A warning light stands on a short arm beside a tug's control head. It works upright and folds 90 degrees rearward for parking. Design the arm.

The datum is the pivot, an 8 mm screw across a gap 33.8 mm wide, with a 4 mm spacer on each side. Upright, an 8 mm latch pin enters from the right, 50 mm below the pivot, and a rubber stop bears on the arm's rear face 57 mm below it. Folded, the arm lies on a rest 110 mm behind the pivot. The lamp's plate is fixed across the arm's end. It overlaps the head, whose rear face is 130 mm behind the pivot, so it must fold down behind it.

The lamp's 4 mm lead runs inside the arm, past the pivot screw, and ends in a plug 10 mm in diameter. A hand may push with 150 N, 265 mm from the pivot. Outdoors; 600 a year.

The lead decides on a tube, and the rest, latch and stop all want flat faces, so the tube is square. I take 25 x 25 x 2 mm in S235, sawn and drilled, then coated together with the lamp's plate.

Between the spacers there is 25.8 mm, which leaves 0.8 mm of play. Inside, 21 mm is left. The 8 mm screw takes the middle, and 6.5 mm on either side lets the 4 mm lead pass. The plug fits too, above the screw.

Above the pivot the tube is 140 mm long. Folded, that puts the lamp's plate 10 mm behind the head. Below the pivot it runs 64 mm, past both the latch and the rubber stop.

The pivot hole is 8.2 mm through both walls. The latch hole is 8.4 mm, in the right wall only. A push of 150 N at 265 mm gives 40 N m. The worst case is a sideways push, with about 47 MPa at the pivot holes.

CAD program (CadQuery, mm):

```python
"""Pole. Square tube along z. Origin: the pivot."""

import cadquery as cq

POLE = 25
POLE_WALL = 2
POLE_L = 140
POLE_TAIL = 64
PLUNGER_ARM = 50
PIVOT_D = 8


def square_bar(width, radius):
    """Square bar with rounded corners, over the full length of the pole."""
    return (
        cq.Workplane("XY")
        .workplane(offset=-POLE_TAIL)
        .rect(width, width)
        .extrude(POLE_TAIL + POLE_L)
        .edges("|Z")
        .fillet(radius)
    )


pivot_hole = cq.Workplane("YZ").circle((PIVOT_D + 0.2) / 2).extrude(POLE, both=True)
plunger_hole = (
    cq.Workplane("YZ")
    .center(0, -PLUNGER_ARM)
    .circle((PIVOT_D + 0.4) / 2)
    .extrude(POLE)
)

pole = (
    square_bar(POLE, 2 * POLE_WALL)
    .cut(square_bar(POLE - 2 * POLE_WALL, POLE_WALL))
    .cut(pivot_hole)
    .cut(plunger_hole)
)

result = pole
```
